A single upright carries the tilt drive and cameras of a patrol robot's head; 60 a year. Distances along the tilt axis run from the gear case's middle. The case ends at 22 mm with a 66 mm pocket, and four M5 screws pass through it at 34/18, -34/18, -27/-27.5 and 27/-27.5 mm (below/across the axis). The shaft's second bearing, 25 x 37 x 7 mm, ends at 36 mm. Below, a platform lies 103 mm under the axis, with two M6 screws from beneath at ±28 mm across, 29 mm along the axis. A 5 mm pin in the shaft points down when level, and must be stopped at 48° each way on a radius of 24 mm. The head's shell leaves 48 mm above the axis. Someone may push the cameras along the axis with 160 N.

Gear and bearing must share one axis, so I mill one plate of 6061 that holds the bearing and centres the gear case. A 4 mm high spigot fits the 66 mm pocket, and the bearing's seat is bored 7 mm deep from the other face.

The foot sets the thickness. The push makes 160 N x 103 mm = 16 N m, and the two M6 screws resist it with half the thickness as lever. At 14 mm that is 7 mm, so each screw takes about 1.2 kN, well within an M6. Their threads are 14 mm deep. The plate is 84 mm wide, and narrows above the axis to end at 42 mm.

Two holes for pressed 5 mm pins lie on the 24 mm radius at 60° each way. Two such pins touch 12° apart, so the shaft stops at 48°. A 34 mm window pierces the web below the axis.

The part in CadQuery (millimetres):

```python
"""Tilt cheek. x points down from the tilt axis, and z runs along that axis from the gear case's middle."""

import math
import cadquery as cq

PAN_SEAM_Z = 1400
TILT_Z = 1513
PLATFORM_T = 8
PLATFORM_Z = PAN_SEAM_Z + 2
HEAD_BEARING = (25, 37, 7)
HEAD_SHOULDER_D = 33
CASE_HALF = 22
CASE_POCKET_D = 66
CASE_SPIGOT = 4
CASE_SCREWS = ((34, 18), (-34, 18), (-27, -27.5), (27, -27.5))
TILT_STOP_R = 24
TILT_STOP_ANGLE = 60
CHEEK_T, CHEEK_W, CHEEK_SCREW_X = 14, 84, 28  # the upright that carries the tilt drive
CHEEK_WINDOW, CHEEK_THREAD = (60, 34), 14  # x, diameter
FIT = 0.03  # what the spigot lacks on each side to slip into its pocket
LEAD_IN = 0.5
PITCH = {3: 0.5, 4: 0.7, 5: 0.8, 6: 1, 8: 1.25, 12: 1.75}
PRESS = 0.02
SIDES = (1, -1)


def sin(angle):
    return math.sin(math.radians(angle))


def cos(angle):
    return math.cos(math.radians(angle))


def tap_blind(body, face, points, d, depth):
    """A thread of that depth, with the tap drill three pitches deeper."""
    return (
        body.faces(face)
        .workplane(origin=(0, 0, 0))
        .pushPoints(points)
        .cboreHole(d - PITCH[d], d, depth, depth + 3 * PITCH[d])
    )


HEAD_SEAT_D = HEAD_BEARING[1] - PRESS
SPIGOT_Z = CASE_HALF - CASE_SPIGOT
DOWEL_D = 5
DOWEL_HOLE = DOWEL_D - PRESS
CHEEK_SCREWS = [(side * CHEEK_SCREW_X, CASE_HALF + CHEEK_T / 2) for side in SIDES]
CHEEK_FOOT = TILT_Z - PLATFORM_Z - PLATFORM_T
CHEEK_OUTLINE = [(CHEEK_FOOT, -CHEEK_W / 2), (CHEEK_FOOT, CHEEK_W / 2), (-26, CHEEK_W / 2), (-42, 26), (-42, -26), (-26, -CHEEK_W / 2)]
TILT_STOPS = [(TILT_STOP_R * cos(TILT_STOP_ANGLE), side * TILT_STOP_R * sin(TILT_STOP_ANGLE)) for side in SIDES]

spigot = (
    cq.Workplane("XY", origin=(0, 0, SPIGOT_Z))
    .circle(CASE_POCKET_D / 2 - FIT)
    .extrude(CASE_SPIGOT)
    .faces("<Z")
    .chamfer(LEAD_IN)
)

cheek = (
    cq.Workplane("XY", origin=(0, 0, CASE_HALF))
    .polyline(CHEEK_OUTLINE)
    .close()
    .extrude(CHEEK_T)
    .edges("|Z")
    .fillet(3)
    .union(spigot)
)

# bearing seat, with a lead-in at its mouth
cheek = (
    cheek.faces(">Z")
    .workplane(origin=(0, 0, 0))
    .cboreHole(HEAD_SHOULDER_D, HEAD_SEAT_D, HEAD_BEARING[2])
    .faces(">Z")
    .edges(cq.selectors.RadiusNthSelector(-1))
    .chamfer(LEAD_IN)
)

cheek = cheek.faces(">Z").workplane(origin=(0, 0, 0)).pushPoints(CASE_SCREWS).hole(5)
cheek = cheek.faces(">Z").workplane(origin=(0, 0, 0)).pushPoints([(CHEEK_WINDOW[0], 0)]).hole(CHEEK_WINDOW[1])
cheek = cheek.faces(">Z").workplane(origin=(0, 0, 0)).pushPoints(TILT_STOPS).hole(DOWEL_HOLE)
cheek = tap_blind(cheek, ">X", CHEEK_SCREWS, 6, CHEEK_THREAD)

result = cheek
```
